Electronics in a patrol robot stand on a sliding tray between two steel side walls. One of these parts on each wall carries it; 240 are needed a year.

Measured from the wall's inner face and the tray's underside:
- The wall has two 6.2 mm holes, 253 apart and 14 below the tray. Their screws can be turned only from outside the wall.
- The tray is 4 mm aluminium, weighs 9 kg loaded, and slides in from the rear. Its edge stays 29 from the wall.
- An open slot in the tray takes an M6 shoulder screw. A hole 224 behind it takes an M6 thumb screw. Both lie 41 from the wall, evenly about the middle of the wall holes.
- Rough ground triples the load.
- Dry, but not heated.

A tray held at two walls needs a ledge on each, so this is a plain angle of 3 mm S235, laser-cut, bent once and zinc-plated. The ledge is 61 wide and gives the tray 32 mm to rest on. The leg is 26 high, with its holes 12 mm above the lower edge.

Nobody can hold a nut behind the wall or under the tray, so all four holes are tapped in the sheet: M5 in the leg, M6 in the ledge. Both pairs are centred on the 384 mm length. The same piece therefore fits the other wall when turned end for end.

Each runner takes half of 9 kg at three times its weight, 132 N. At the ledge's inner edge that makes 8.1 N m, or 14 MPa across the bend.

CAD program (CadQuery, mm):

```python
"""Tray runner. x runs along it from its middle, z up; the wall's inner face lies at y = 251, the tray's underside at z = 364."""

import cadquery as cq

FRAME_T = 3
FRAME_R = 3
SIDE_T = 4
WALL_Y = 255
INNER_Y = WALL_Y - SIDE_T
TRAY_T = 4
TRAY_Z = 368
TRAY_SCREW_XS = (177, 430)
TRAY_SCREW_Z = 350
RUNNER_L = 384
RUNNER_EDGE = 190
RUNNER_PITCH = 224
RUNNER_Y = 210

RUNNER_X = sum(TRAY_SCREW_XS) / 2

top = TRAY_Z - TRAY_T
bottom = TRAY_SCREW_Z - 12
outer_r = FRAME_R + FRAME_T

runner = (
    cq.Workplane("YZ")
    .moveTo(RUNNER_EDGE, top)
    .lineTo(INNER_Y - outer_r, top)
    .tangentArcPoint((outer_r, -outer_r))
    .lineTo(INNER_Y, bottom)
    .lineTo(INNER_Y - FRAME_T, bottom)
    .lineTo(INNER_Y - FRAME_T, top - outer_r)
    .tangentArcPoint((-FRAME_R, FRAME_R))
    .lineTo(RUNNER_EDGE, top - FRAME_T)
    .close()
    .extrude(RUNNER_L / 2, both=True)
)
runner = (
    runner.copyWorkplane(cq.Workplane("XY", origin=(0, RUNNER_Y, top)))
    .rarray(RUNNER_PITCH, 1, 2, 1)
    .hole(6, FRAME_T)
)
runner = (
    runner.copyWorkplane(cq.Workplane("ZX", origin=(0, INNER_Y, 0)))
    .pushPoints([(TRAY_SCREW_Z, x - RUNNER_X) for x in TRAY_SCREW_XS])
    .hole(5, FRAME_T)
)

result = runner
```
